A glowing line runs down each side of a reception robot, over a row of LEDs that must not show as dots. The LEDs sit right behind a flat, painted side cover, 2.5 mm thick, and shine through five slots in it, 7 mm wide and 6 mm apart. Measured from the shoulder's axis, the slots follow a curve through points 68 mm ahead and 76 below, 102 and 124, 139 and 230, 173 and 405, and 200 and 592. Past the last slot, 211 ahead and 638 below, an 8.5 mm hole leads to the screw at the cover's foot, and the strip must hide that too. The shoulder's round boss takes up a 67 mm radius about the axis, the cover starts to curve away about 25 mm inside its front edge, and the arm swings past 17 mm outside the flat. Hands will touch the strip, and it must come off for repair. Left and right sides are mirror images. 600 a year.

The cover is flat under the whole line, so the strip can be a flat piece too, and turning it over makes a left one into a right one. One drawing serves both sides.

I use 3 mm opal acrylic. The milky sheet spreads the light of the separate LEDs and bridges the gaps between the slots, though it glows dimmer there. It can't hide the dots of every tape: the LEDs are only 2.5 + 3 = 5.5 mm from its outer face, and they blend only if they are no further apart than about that. The tape must have its LEDs at most 5 mm apart; one with 60 to the metre, 17 mm apart, would show dots. At 3 mm it stands well clear of the arm.

The outline follows the slots and tapers, from about 40 mm wide at the shoulder to 13 at the foot. Even at the narrow end it covers a 7 mm slot with about 3 mm behind and 6 in front. The front edge is the fuller one because the screw's 8.5 mm hole lies 2 mm ahead of the line of the slots: an edge that kept to that line would cover the hole with only 0.1 mm in front, and a strip laid by hand could let it show. So the front edge swings a good 2 mm further forward beside the hole. The cover stays flat for nearly 4 mm beyond it, and the strip hides the hole with about 4 mm behind and 2.5 in front. Its upper end stays more than 5 mm off the boss.

It needs no holes, since peelable tape holds it and lets it come off. A laser cuts the long curved edge in one pass.

The strip stands 3 mm proud where hands touch it, and plain laser-cut corners and edges would be sharp there. So the four corners are rounded to 3 mm, which the laser does in the same pass, and a scraper then breaks the edges by 0.5 mm, on both faces so that the strip can still be turned over.

The model, in CadQuery:

```python
"""Light strip."""

import cadquery as cq

STRIP_FRONT = [(-60, -42), (-112, -115), (-148, -225), (-180, -405), (-224, -674)]
STRIP_REAR = [(-38, -75), (-92, -132), (-130, -235), (-165, -405), (-211, -674)]
STRIP_T = 3
STRIP_SWING = (-218, -638)  # the front edge passes here, to hide the hole of the cover's foot screw
STRIP_CORNER, STRIP_BREAK = 3, 0.5  # hands touch the strip


def strip_outline():
    return (
        cq.Sketch()
        .spline([*STRIP_FRONT[:-1], STRIP_SWING, STRIP_FRONT[-1]])
        .spline(STRIP_REAR)
        .segment(STRIP_FRONT[0], STRIP_REAR[0])
        .segment(STRIP_FRONT[-1], STRIP_REAR[-1])
        .assemble()
    )


strip = (
    cq.Workplane("XY")
    .placeSketch(strip_outline())
    .extrude(STRIP_T)
    .edges("|Z")
    .fillet(STRIP_CORNER)
    .faces("<Z or >Z")
    .edges()
    .chamfer(STRIP_BREAK)  # both faces, as the strip is turned over for the other side
)

result = strip
```
